- Folding leg for one end of a table-top grill; packed, it also holds the lid shut. 100,000 a year.
- Datum: table top under the grill's centre; x lengthways, y across, z up.
- Bowl: 6.2 mm holes in both long walls at x = 161, z = 109; outer faces at y = ±112.5. The leg pivots here and is fitted by hand.
- Coal tray: reaches 500 C; rests on the leg's inner ends, at y = ±96.
- Foot clips: grip 5.5 mm round sections lying along x at y = ±140, z = 3.25, and a cross member at x = 78.9. Their outer ends are at x = 123.5.
- Folding path: an end grip reaches x = 257, z = 119 to 145, y = ±69.
- Lid: flat top at z = 239.8, with a 1.8 mm high rib centred on x = 156.5 to catch behind.
- Load: 26 N at each hole standing, 21 N on the leg when carried.
- Used outdoors, beside a 300 C bowl.

One bent wire can be pivot, strut, foot and lid latch together. It is 5.5 mm cold-drawn C10C, chrome-plated: low in carbon, so it takes bends of 5.5 mm centreline radius, yet springy enough to snap into place. A CNC bender makes all ten bends.

The pins are 18 mm long, enough to carry the tray but short enough to spring into the walls. Outside the walls a crank steps out to the runners and keeps the leg from shifting sideways. Struts splay 18 degrees, and 19 once the clips hold the feet level.

The crossbar is 132.3 mm from the pivot, and springs out to 133.9 mm when folded. That lays it on the lid 4 degrees past plumb, behind the rib; on the way up it clears the grip by 27 mm. Standing, it comes to x = 80.7, where the clips' 40 mm long beads, centred on x = 78.9, still grip it. A 26 N load, 37 mm outboard of the clips' ends at x = 123.5, bends the wire at 60 MPa. Whether repeated snapping over the rib sets the wire needs a test.

The bend between each strut and its runner is 109 degrees. At 108 the folded crossbar would only touch the lid, and the 21 N of carrying would lift the lid about 1.3 mm. The further degree draws the crossbar 1.6 mm nearer the pivot and presses it on the lid with about 25 N. At the top of the rib it is sprung 3.2 mm in all. Standing, the bowl sits 0.6 mm lower for it.

The model, in FreeCAD:

```python
"""Leg. One springy, cold-drawn wire. Folded up, its crossbar lies behind the rib and holds the lid shut."""

import FreeCAD as App
import Part
from FreeCAD import Vector
from math import acos, cos, degrees, radians, sin, tan

BOWL_DEPTH = 96
BOWL_LIP = 9.4
LID_DEPTH = 62.5
LID_T = 0.8
SEAT_ROOM = 0.1
FLOOR_Z = 71
TOP_Z = FLOOR_Z + BOWL_DEPTH + BOWL_LIP + SEAT_ROOM + LID_T + LID_DEPTH
WIRE, WIRE_END, PIVOT_X, PIVOT_Z, SPLAY = 5.5, 0.5, 161, 109, 18
WIRE_R = 5.5  # the bender's least radius
CRANK_Y, CRANK, RUNNER_Y = 114, 17, 140
PIN_L = 18
CHANNEL_T = 0.5
RUNNER_Z = CHANNEL_T + WIRE / 2
PAST_CENTRE = 4  # degrees past plumb at which the folded leg's crossbar has sprung over the lid's rib
REACH = (TOP_Z + WIRE / 2 - PIVOT_Z) / cos(radians(PAST_CENTRE))  # from pivot to crossbar, which then lies on the lid
FOOT_PRELOAD = 1  # degrees by which each foot is bent further than it sits when folded: the crossbar presses on the lid with 25 N
TUCK = degrees(acos((PIVOT_Z - RUNNER_Z) / REACH))  # without the preload, a standing leg's crossbar is so far in from plumb
CROSSBAR_X = PIVOT_X - REACH * sin(radians(TUCK))


def leg_corners():
    """The wire from tip to tip, about the pivot: pin, crank, knee, strut, runner, crossbar, and back."""
    drop, splay = PIVOT_Z - RUNNER_Z, radians(SPLAY)
    knee_x, knee_z = CRANK * sin(splay), -CRANK * cos(splay)
    heel_x, preload = drop * tan(splay), radians(FOOT_PRELOAD)
    runner = heel_x + PIVOT_X - CROSSBAR_X
    half = [(0, PIN_L - CRANK_Y, 0), (0, -CRANK_Y, 0), (knee_x, -CRANK_Y - CRANK, knee_z), (knee_x, -RUNNER_Y, knee_z),
            (heel_x, -RUNNER_Y, -drop), (heel_x - runner * cos(preload), -RUNNER_Y, runner * sin(preload) - drop)]
    return half + [(x, -y, z) for x, y, z in reversed(half)]


def rounded_path(points, radius):
    """A wire through the points, with an arc of the given radius at each corner."""
    points = [Vector(*p) for p in points]
    edges, start = [], points[0]
    for before, corner, after in zip(points, points[1:], points[2:]):
        back = (before - corner).normalize()
        ahead = (after - corner).normalize()
        half_angle = back.getAngle(ahead) / 2
        setback = radius / tan(half_angle)
        arc_start = corner + back * setback
        arc_mid = corner + (back + ahead).normalize() * (radius / sin(half_angle) - radius)
        arc_end = corner + ahead * setback
        edges.append(Part.LineSegment(start, arc_start).toShape())
        edges.append(Part.Arc(arc_start, arc_mid, arc_end).toShape())
        start = arc_end
    edges.append(Part.LineSegment(start, points[-1]).toShape())
    return Part.Wire(edges)


path = rounded_path(leg_corners(), WIRE_R)

profile = Part.Wire(Part.makeCircle(WIRE / 2, Vector(0, PIN_L - CRANK_Y, 0), Vector(0, -1, 0)))
leg = path.makePipeShell([profile], True, False)
end_edges = [edge for face in leg.Faces if isinstance(face.Surface, Part.Plane) for edge in face.Edges]
leg = leg.makeChamfer(WIRE_END, end_edges)

result = leg
Part.show(result)
```
